At the back a floor robot rolls on two idle wheels, each in its own slot in the underside; that makes 400,000 a year. A fixed steel pin, 2.5 mm in diameter, crosses the slot 15 mm above the floor. At that height the slot is 14.7 mm wide and 31.7 mm long. The wheel carries a soft tyre, 30 mm outside and 9 mm wide, with a free bore of 23.4 mm and a groove inside, 1.5 mm wide at its mouth and 0.6 mm deep. The load is 2.1 N at up to 100 rpm, with a side push whenever the robot turns. It must run without oil among dust and hair, and the tyre must not rub on the slot.

Acetal runs dry on steel, so the wheel is its own bearing and needs no bush. It is injection moulded, parted at the crest of the rim.

The hub is 14.2 mm long and nearly fills the slot. That keeps the wheel central with about 0.5 mm of side play, without spacers. It also makes a long bearing: with 0.2 mm of play in the 2.7 mm bore the wheel can lean by only 0.2 / 14.2, or 0.8°, so the tyre stays clear of the walls. Pressure is 2.1 / (2.5 × 14.2) = 0.06 MPa, which hardly wears it.

The hub is 6 mm across, and only its narrow ends touch the slot's sides. A 2 mm web carries a rim of 24 mm, over which the tyre stretches by about 2.5 %. A bead 0.5 mm high round the rim's middle locks into the tyre's groove and holds it against side pushes.

CAD program (CadQuery, mm):

```python
"""Rear wheel."""

import cadquery as cq

wall = 2
lead_in, play = 0.3, 0.2
bead_h = 0.5  # keys each tyre on its rim
rear_rim_d = 24
rear_tyre_w = 9
rear_pin_d = 2.5
rear_hub_l = 14.2


def wheel_section(rim_d, w, hub, hub_l, web):
    """Hub, web and a rim with a bead that keys the tyre."""
    r, h, inner = rim_d / 2, w / 2, rim_d / 2 - 1.5
    half = [
        (0, hub_l / 2),
        (hub / 2 - 0.1, hub_l / 2),
        (hub / 2, web / 2),
        (inner - 0.1, web / 2),
        (inner, h),
        (r - 0.05, h),
        (r, 0.7),
        (r + bead_h - 0.02, 0.4),
    ]
    return [(x, -z) for x, z in half] + [(r + bead_h, 0)] + half[::-1]


pin_bore_d = rear_pin_d + play

result = (
    cq.Workplane("XZ")
    .polyline(wheel_section(rear_rim_d, rear_tyre_w, 6, rear_hub_l, wall))
    .close()
    .revolve(360, (0, 0, 0), (0, 1, 0))
    # A cored hole with a lead-in at its mouth.
    .faces(">Z")
    .workplane(origin=(0, 0, 0))
    .cskHole(pin_bore_d, pin_bore_d + 2 * lead_in, 90)
)
```
